In a wheel motor, this part carries the magnet ring on the fixed axle and passes its torque on. Stations u are in mm along the axle, outward.

- Two 30 x 42 x 7 bearings, at u 60 to 67 and 73 to 80; their outer rings turn. A 6 mm spacer stands between their inner rings.
- Magnet ring: 151 bore, 162 outside, end face at u 84, six M3 threads on 156.5.
- Output coupling: seats on a face at u 88 and enters the bearings' bore; eight M4 screws on 60.
- Two brake discs with hexagon holes 48 across flats, at u 69 to 72 and 74 to 77. They slide on during assembly, out of sight. The brake's body ends at u 81.
- Another wall, which turns more slowly, stands from u 91.

Peak torque is 31 N m, the brake holds 18 N m, and speed is 990 rpm. The space is dry and closed. Low mass helps. Yearly need: 160.

Everything here must run true to the bearings, so one turned piece carries all the seats. 6061-T6 keeps it light and is strong enough: 31 N m on the M4 circle is only 130 N a screw.

The boss is milled to a hexagon of 47.9, which leaves 0.1 of play in the discs and 3 mm of wall over the bearings. If only the last 5 mm of each flat carries, a disc's 9 N m presses it with about 11 MPa. The boss begins as a cone, which centres the discs; turning the hub then finds their hexagons.

The bearings' bore is 41.985, a press fit, since the outer rings turn. Aluminium outgrows steel, though, and about 30 K of warming uses up the 0.015, so the rings go in with retaining compound as well. A shoulder at u 60 stops the first bearing; the spacer places the second.

The web runs from u 82 to 88, 1 mm clear of the brake. A step of 150.96 centres the magnet ring, and a 4 mm flange takes its screws. Six 24 mm holes take 44 g out of the web.

CAD program (CadQuery, mm):

```python
"""Rotor hub."""

import math
import cadquery as cq

CLEAR = {3: 3.4, 4: 4.5, 5: 5.5, 6: 6.6, 8: 9, 10: 11}
SHAFT_D = 30
ROTOR_HUB_U = 58
ROTOR_BEARING_U = (60, 73)
ROTOR_WEB_U = 82
ROTOR_FACE_U = 88
ROTOR_BOSS = 53
BRAKE_HEX = 48
YOKE_IN = 151
ROTOR_D = 162
ROTOR_BEARING = (SHAFT_D, 42, 7)
ROTOR_SEAT = ROTOR_BEARING[1] - 0.015  # N7, as the outer rings turn
YOKE_CIRCLE = 156.5
SUN_CIRCLE = 60
VENT_CIRCLE = 110
VENT_D = 24
ROTOR_HUB = (  # its cone centres the brake's discs, and turning it finds their hexagons; the brake is released meanwhile
    [(BRAKE_HEX - 2, ROTOR_HUB_U), (ROTOR_BOSS, ROTOR_HUB_U + 6), (ROTOR_BOSS, ROTOR_WEB_U), (YOKE_IN - 0.04, ROTOR_WEB_U, 0.5), (YOKE_IN - 0.04, ROTOR_WEB_U + 2), (ROTOR_D, ROTOR_WEB_U + 2),
     (ROTOR_D, ROTOR_FACE_U, 0.3)],
    [(39.5, ROTOR_HUB_U, 0.3), (39.5, ROTOR_BEARING_U[0]), (ROTOR_SEAT, ROTOR_BEARING_U[0]), (ROTOR_SEAT, ROTOR_FACE_U, 0.5)])


def half_section(outside, inside):
    """The closed outline (radius, height) of a turned piece, with its chamfers."""
    corners, points = outside + inside[::-1], []
    for k, (d, z, *chamfer_size) in enumerate(corners):
        here = cq.Vector(d / 2, z)
        beside = [cq.Vector(n[0] / 2, n[1]) for n in (corners[k - 1], corners[(k + 1) % len(corners)])]
        points += [here + (n - here).normalized() * chamfer_size[0] for n in beside] if chamfer_size else [here]
    return [(p.x, p.y) for p in points]


hub = cq.Workplane("XZ").polyline(half_section(*ROTOR_HUB)).close().revolve(360, (0, 0, 0), (0, 1, 0))

around_hexagon = (
    cq.Workplane("XY", origin=(0, 0, ROTOR_HUB_U))
    .circle(30)
    .polygon(6, (BRAKE_HEX - 0.1) / math.cos(math.radians(30)))
    .extrude(ROTOR_WEB_U - 2 - ROTOR_HUB_U)
)

result = (
    hub.cut(around_hexagon)
    .faces(">Z").workplane(origin=(0, 0, 0))
    .polarArray(SUN_CIRCLE / 2, 0, 360, 8).hole(4)
    .faces(">Z").workplane(origin=(0, 0, 0))
    .polarArray(YOKE_CIRCLE / 2, 0, 360, 6).hole(CLEAR[3])
    .faces(">Z").workplane(origin=(0, 0, 0))
    .polarArray(VENT_CIRCLE / 2, 30, 360, 6).hole(VENT_D)
)
```
